A drone's rear left arm is a channel open below, ending in a motor cup. It needs a closure that also carries the rear foot. 80,000 a year.

Datum: u from the hinge axis toward the motor, z up from the knuckle's underside, v toward the fuselage when folded.
- Channel 7.8 mm wide, from u 5.8. Its lower edge is at z 0 up to u 11, −3 from u 16 to 83, and −6.7 from u 87.5.
- Motor cup: 9.2 mm inner radius about u 99.2. Its floor's underside is at z −1, and the motor stands on z 0.1.
- A rib in the cup, 1.1 mm wide at v 0, comes down to z −5.7 from u 106.7 to the cup's wall, to take the foot's load.
- Two M1.6 motor screws at u 95, v ±4.24 pass through this part.
- Arm boss for a 1.7 mm screw at u 20, v −2.1, ending at z −1.
- A lamp lens, 20 × 5.2 mm, looks down at u 52.2.
- A 5.8 mm pad, 2 mm thick, meets the ground at z −14.3 near u 102.5.
- A crooked landing puts up to 3 N, the drone's whole weight, on that foot.
- The closed arm must resist twisting.

Twisting decides how this part is fitted. An open channel is weak in torsion, so the cover is a plate cemented in all round, 0.08 mm a side and 0.55 mm at the hinge end, and channel and plate become a closed box. I mould it in PC-ABS, 1 mm thick, following the steps of the arm's lower edge.

At the motor it widens to a disc of 9.1 mm radius. Two towers rise from it to z −1 and touch the cup's floor, so the motor screws clamp plastic on plastic without bending the disc. Their heads bear at z −3.5, well inside the sole.

The foot is a 7.2 mm stub, 5.6 mm long, which puts the pad on the ground. It is cored to keep the walls even. With about 20 mm² in its wall, 3 N straight down gives under 0.2 MPa. The 1 mm disc works harder. Taken as a beam from the towers at u 95 to the arm's rib at u 107.5, it bends with 3 × 7.5 × 5 / 12.5 = 9 N mm. Beside the core 12.3 mm of its width is left, a section modulus of 2.05 mm³, so it sees about 4.4 MPa; PC-ABS yields at some 50 MPa.

The single cover screw lies in a dent 1 mm deep. The lens opening is 20.2 × 5.4 mm. It leaves only 1.1 mm of plate on each side, which would open the box again, so the lens must be glued in to carry the shear across.

CAD program (build123d, mm):

```python
"""Rear left cover. x is u, and z is the brief's z. It is built with y along v and mirrored at the end, so the finished part's y points away from the fuselage (y = -v)."""

import functools
import math
from build123d import *

WALL = 1.1
DRAFT = 1
SLIP = 0.1  # play a side where a lip or plate drops into a moulding
SCREW_WELL = 3.5
SCREW_TOWER = 5.5
SMALL_CLEAR = 1.7
SIDES = (-1, 1)
ARM_W = 10
CUP_R = 10.3
FRONT = dict(x=-26.5, z=45.3, heading=0, length=96.2, opens=115, knuckle=6.8, ridge=11, cup_top=4.7, seat=1, cover_screw=15.5,
             back=[(14, 8), (28, 11), (76.5, 11), (80.5, 4.7)], under=[(21, 0), (24, -2.6)])
REAR = dict(x=55.5, z=16.6, heading=180, length=99.2, opens=132, knuckle=6.1, ridge=10.6, cup_top=3.8, seat=0.1, cover_screw=20,
            back=[(13, 8), (25.5, 10.6), (78.5, 10.6), (82.5, 3.8)], under=[(11, 0), (16, -3), (83, -3, 3), (87.5, -6.7, 3)])
COVER_T, COVER_START, COVER_SCREW_V, COVER_SINK = 1, 6.35, -2.1, 1
COVER_SEAM = 0.08  # cemented all round, the cover closes the channel to a box against twisting
LENS_U = 52.2
LENS_L = 20
LENS_W = 5.2
STUB_U, STUB_D, STUB_L = 3.3, 7.2, 5.6
MOTOR_PCD = 12
MOTOR_SCREW = 1.6
MOTOR_GRIP = 3.6
MOTOR_HOLE = MOTOR_PCD / 2 * math.cos(math.radians(45))
INNER_HOLES, OUTER_HOLES = [[(u * MOTOR_HOLE, s * MOTOR_HOLE) for s in SIDES] for u in SIDES]


def lean(height, angle=DRAFT):
    return abs(height) * math.tan(math.radians(angle))


def rect(x0, x1, y0, y1, r=0):
    return [(x0, y0, r), (x1, y0, r), (x1, y1, r), (x0, y1, r)]


def centred(x, y, length, width, r=0):
    return rect(x - length / 2, x + length / 2, y - width / 2, y + width / 2, r)


def outline(corners, grow=0):
    """Sketch of a polygon whose corners (x, y, radius) may be rounded, offset outward by grow."""
    points = [Vector(*c[:2]) for c in corners]
    turn = math.copysign(1, sum(a.cross(b).Z for a, b in zip(points, points[1:] + points[:1])))
    runs = []
    for k, corner in enumerate(corners):
        come, go = (points[k] - points[k - 1]).normalized(), (points[(k + 1) % len(points)] - points[k]).normalized()
        n0, n1 = (Vector(d.Y, -d.X) * turn for d in (come, go))
        tip = points[k] + (n0 + n1) * (grow / (1 + n0.dot(n1)))
        if len(corner) < 3 or not corner[2]:
            runs.append([tip])
            continue
        r = max(corner[2] + grow * math.copysign(1, turn * come.cross(go).Z), 0.15)
        half = math.acos(come.dot(go)) / 2
        runs.append([tip - come * r * math.tan(half), tip + (go - come).normalized() * r * (1 / math.cos(half) - 1), tip + go * r * math.tan(half)])
    edges = []
    for run, after in zip(runs, runs[1:] + runs[:1]):
        edges += [Edge.make_three_point_arc(*run)] if len(run) == 3 else []
        edges += [Edge.make_line(run[-1], after[0])] if (run[-1] - after[0]).length > 1e-6 else []
    return Face(Wire(edges))


def prism(corners, start, end, grow=0, on=Plane.XY, mode=Mode.ADD):
    extrude(on.offset(start) * outline(corners, grow), end - start, dir=on.z_dir, mode=mode)


def across(profile, grow=0, mode=Mode.ADD):
    """A side profile (x, z), extruded right across."""
    prism(profile, -60, 60, grow, Plane.XZ, mode)


def turned(profile, spots=((0, 0),), on=Plane.XY, mode=Mode.ADD):
    """A profile (radius, height), revolved about the plane's normal at each spot."""
    solid = Solid.revolve(Plane.XZ * outline(profile), 360, Axis.Z)
    add([solid.moved(on.location * Pos(*spot)) for spot in spots], mode=mode)


def post(spots, d, root, tip, on=Plane.XY, mode=Mode.ADD, angle=DRAFT):
    """Round bosses (or core pins, if subtracted) of diameter d at the tip, with draft toward the root."""
    turned([(0, root), (d / 2 + lean(tip - root, angle), root), (d / 2, tip), (0, tip)], spots, on, mode)


def bore(spots, d, start, end, on=Plane.XY):
    post(spots, d, start, end, on, Mode.SUBTRACT, 0)


def underside(arm):
    """The lower edge of an arm as (u, z), from before the knuckle to beyond the cup."""
    return [(-40, 0), *arm["under"], (arm["length"] + 40, arm["under"][-1][1])]


def arm_floor(arm, u):
    return next(z for start, z, *_ in underside(arm)[::-1] if start <= u)


def below(arm):
    line = underside(arm)
    return [*line, (line[-1][0], -40), (line[0][0], -40)]


def head_dent(arm):
    return rect(arm["cover_screw"] - SCREW_WELL / 2, arm["cover_screw"] + SCREW_WELL / 2, -8, COVER_SCREW_V + SCREW_WELL / 2, 1.5)


def cover_shape(arm):
    length, seat, sole = arm["length"], arm["seat"], arm["under"][-1][1]
    half = ARM_W / 2 - WALL - COVER_SEAM
    inner = [(length + u, v) for u, v in INNER_HOLES]
    with BuildPart() as cover:
        prism(rect(COVER_START, length, -half, half), -9, 3)
        post([(length, 0)], 2 * (CUP_R - WALL - SLIP), -9, 3, angle=0)
        across(below(arm), COVER_T, Mode.INTERSECT)
        across(below(arm), mode=Mode.SUBTRACT)
        if arm is FRONT:
            prism(rect(length - 0.6, length + 12, -12, 12), -9, 3, mode=Mode.SUBTRACT)
            post(inner, 4, sole + 0.5, seat - WALL)
        else:
            post(inner, SCREW_TOWER, sole + 0.5, seat - WALL)
            post(inner, SCREW_WELL, sole - 1, seat - MOTOR_GRIP, mode=Mode.SUBTRACT)
            stub, foot = [(length + STUB_U, 0)], sole - STUB_L
            turned([(0, sole + 0.5), (STUB_D / 2, sole + 0.5), (STUB_D / 2 - 0.2, foot + 1), (STUB_D / 2 - 0.6, foot), (0, foot)], stub)
            post(stub, STUB_D - 2.9, sole + 2, foot + WALL, mode=Mode.SUBTRACT, angle=2)
        bore(inner, MOTOR_SCREW + 0.2, -9, 3)
        u, face = arm["cover_screw"], arm_floor(arm, arm["cover_screw"])  # the screw's head lies in a dent
        prism(rect(u - 2.85, u + 2.85, -half, COVER_SCREW_V + 2.75), face + 0.5, face + COVER_SINK + COVER_T)
        prism(head_dent(arm), face - 1, face + COVER_SINK, mode=Mode.SUBTRACT)
        bore([(u, COVER_SCREW_V)], SMALL_CLEAR + 0.2, -9, 3)
        prism(centred(LENS_U, 0, LENS_L + 0.2, LENS_W + 0.2), -9, 3, mode=Mode.SUBTRACT)
    return cover.part


rear_cover = functools.cache(lambda: cover_shape(REAR))
shape = rear_cover()
about = Plane.XZ

with BuildPart() as other:
    mirror(shape, about=about)

result = other.part
```
